- One half of a cable seal in the wall of a motor's connection box. A second half meets it along the line through both cables.
- The cables already have plugs on, so nothing can be threaded through a closed hole.
- Datum: centre of the window and the floor of the cover plate's recess. Jackets of 13 and 9 mm pass at +10 and −10 mm along the window.
- The window is 42.6 × 24.6 mm with 5 mm corners, narrowing by 2° a side inwards; the wall is 5.3 to 5.8 mm thick there, as its inside is drafted. Round it is a rebate of 50 × 32 mm, 1.5 mm deep.
- A steel plate with an opening of 36 × 17 mm is screwed down on the recess floor.
- Oil mist and coolant; IP65.
- 6,000 of this half a year.

Splitting the seal along the cables lets it close round them with the plugs on. Oil mist points to NBR, pressed in a simple two-part mould.

Each joint is sealed by squeeze. The flange is 48 × 30 mm and 2 mm thick in a 1.5 mm rebate, so the plate compresses it by a quarter and then stops on metal. The body below is 4.5 mm long, tapers with the window and is 0.3 mm too large on each side. The half reaches 0.15 mm past the dividing line, so the two press together.

The half-holes are 12.4 and 8.4 mm across, 0.6 mm under the jackets. A skin 1 mm thick closes each of them on the outside until it is cut out for its cable, so a motor in store stays shut.

The model, in FreeCAD:

```python
"""Rear grommet. One half of the grommet that closes round the harness. A skin shuts each hole until it is cut out for its cable."""

import math

import FreeCAD as App
import Part
from FreeCAD import Vector

GLAND_WINDOW = (42, 24)
GLAND_GAP = 1.5
HARNESS = [(10, 12), (-10, 8)]  # power and signal cable: place in the window, diameter over the screen
GROMMET_FLANGE, GROMMET_L, GROMMET_SQUEEZE, GROMMET_SKIN, JACKET_GRIP = (48, 30, 2), 4.5, 0.3, 1, 0.2  # it grips jackets of 13 and 9


def rounded_rectangle(length, width, radius, z):
    x, y = length / 2 - radius, width / 2 - radius
    arcs = []
    for i, (cx, cy) in enumerate([(x, y), (-x, y), (-x, -y), (x, -y)]):
        circle = Part.Circle(Vector(cx, cy, z), Vector(0, 0, 1), radius)
        arcs.append(Part.ArcOfCircle(circle, i * math.pi / 2, (i + 1) * math.pi / 2))
    edges = []
    for i, arc in enumerate(arcs):
        following = arcs[(i + 1) % 4]
        edges.append(arc.toShape())
        edges.append(Part.LineSegment(arc.EndPoint, following.StartPoint).toShape())
    return Part.Wire(edges)


inner, skin = -GLAND_GAP - GROMMET_L, GROMMET_FLANGE[2] - GLAND_GAP - GROMMET_SKIN

length, width, thickness = GROMMET_FLANGE
flange = Part.Face(rounded_rectangle(length, width, 8, -GLAND_GAP)).extrude(Vector(0, 0, thickness))

plug_length, plug_width = [size + 0.5 + 2 * GROMMET_SQUEEZE for size in GLAND_WINDOW]
plug_radius = 5 + GROMMET_SQUEEZE
inset = GROMMET_L * math.tan(math.radians(2))
plug = Part.makeLoft([
    rounded_rectangle(plug_length - 2 * inset, plug_width - 2 * inset, plug_radius - inset, inner),
    rounded_rectangle(plug_length, plug_width, plug_radius, -GLAND_GAP),
], True, True)

part = flange.fuse(plug).removeSplitter()
for u, d in HARNESS:
    part = part.cut(Part.makeCylinder(d / 2 + JACKET_GRIP, skin - inner, Vector(u, 0, inner)))

other_half = Part.makeBox(
    length + 2, width, GROMMET_L + thickness + 2,
    Vector(-length / 2 - 1, -width - GROMMET_SQUEEZE / 2, inner - 1),
)
result = part.cut(other_half).removeSplitter()
Part.show(result)
```
